The drive end of our belt axis needs a lid to keep dust off the pulley. It lies on a block face of 70 × 75 mm with R3 corners. Take the middle of that face as datum.

The block has a centred window, 31 wide and 56 high with R6.5 corners. Two M6 cap screws at y ±29.5, z 32 pass through the lid and the block into the beam behind, so the lid also carries their clamping force. Two more screw heads lie just below the face at y ±29.5, z −32, and should be hidden. Inside the window the pulley's flange comes to 15 mm from the face. There are no screws at the lower corners to hold the lid, yet it must not swing or sit crooked. 300 a year.

Only the upper corners have screws, so something else has to locate the lid. I mill it from 6061-T6 plate with a spigot that enters the window: 30.8 × 55.8 mm, 0.1 mm clear all round, and 2 mm high. That leaves 13 mm to the pulley's flange.

The plate is 5 mm thick and has the block's outline, so it covers the lower screw heads and the sides run through without a step. Two 6.6 mm holes take the M6 screws, whose heads bear on the outer face. The outer rim has a 0.5 mm chamfer for the hands, and the spigot's end has the same to find the window.

The model, in FreeCAD:

```python
"""End cover. Origin: the middle of the face that lies on the block, which is toward +x."""

import math

import FreeCAD as App
import Part
from FreeCAD import Vector

WIDTH, HEIGHT, CORNER = 70, 75, 3  # section of profile, blocks and covers; radius of its corners
COVER_T = 5
AXIS_Z = HEIGHT / 2
LEAD_IN = 0.5
CLEAR = {3: 3.4, 4: 4.5, 5: 5.5, 6: 6.6}
UPPER_PORT = (29.5, 69.5)  # y, and height above the lower edge, of the M6 screws through cover and block
WINDOW_W, WINDOW_H, WINDOW_R = 31, 56, 6.5  # the block's window, where the pulley and the belt run
SPIGOT_H, SPIGOT_PLAY = 2, 0.2  # locates the cover in the window
SIDES = (-1, 1)


def rounded_rectangle(width, height, radius):
    """A face in the YZ plane, about the origin, with width along y and height along z."""
    y, z = width / 2, height / 2
    a, b = y - radius, z - radius  # centres of the corner arcs
    m = radius * math.sqrt(0.5)
    arcs = [
        (Vector(0, y, b), Vector(0, a + m, b + m), Vector(0, a, z)),
        (Vector(0, -a, z), Vector(0, -a - m, b + m), Vector(0, -y, b)),
        (Vector(0, -y, -b), Vector(0, -a - m, -b - m), Vector(0, -a, -z)),
        (Vector(0, a, -z), Vector(0, a + m, -b - m), Vector(0, y, -b)),
    ]
    edges = []
    for i, (start, middle, end) in enumerate(arcs):
        edges.append(Part.Arc(start, middle, end).toShape())
        edges.append(Part.LineSegment(end, arcs[(i + 1) % 4][0]).toShape())
    return Part.Face(Part.Wire(edges))


def body_outline():
    """The outline that profile, blocks and covers share, about its middle."""
    return rounded_rectangle(WIDTH, HEIGHT, CORNER)


def edges_at(shape, x):
    """The edges that lie in the plane at x."""
    return [e for e in shape.Edges if abs(e.CenterOfMass.x - x) < 1e-4]


outline = body_outline()
cover = outline.translated(Vector(-COVER_T, 0, 0)).extrude(Vector(COVER_T, 0, 0))
cover = cover.makeChamfer(LEAD_IN, edges_at(cover, -COVER_T))

spigot = rounded_rectangle(WINDOW_W - SPIGOT_PLAY, WINDOW_H - SPIGOT_PLAY, WINDOW_R)
spigot = spigot.extrude(Vector(SPIGOT_H, 0, 0))
spigot = spigot.makeChamfer(LEAD_IN, edges_at(spigot, SPIGOT_H))
cover = cover.fuse(spigot).removeSplitter()

for s in SIDES:
    mouth = Vector(0, s * UPPER_PORT[0], UPPER_PORT[1] - AXIS_Z)
    cover = cover.cut(Part.makeCylinder(CLEAR[6] / 2, COVER_T, mouth, Vector(-1, 0, 0)))

result = cover
Part.show(result)
```
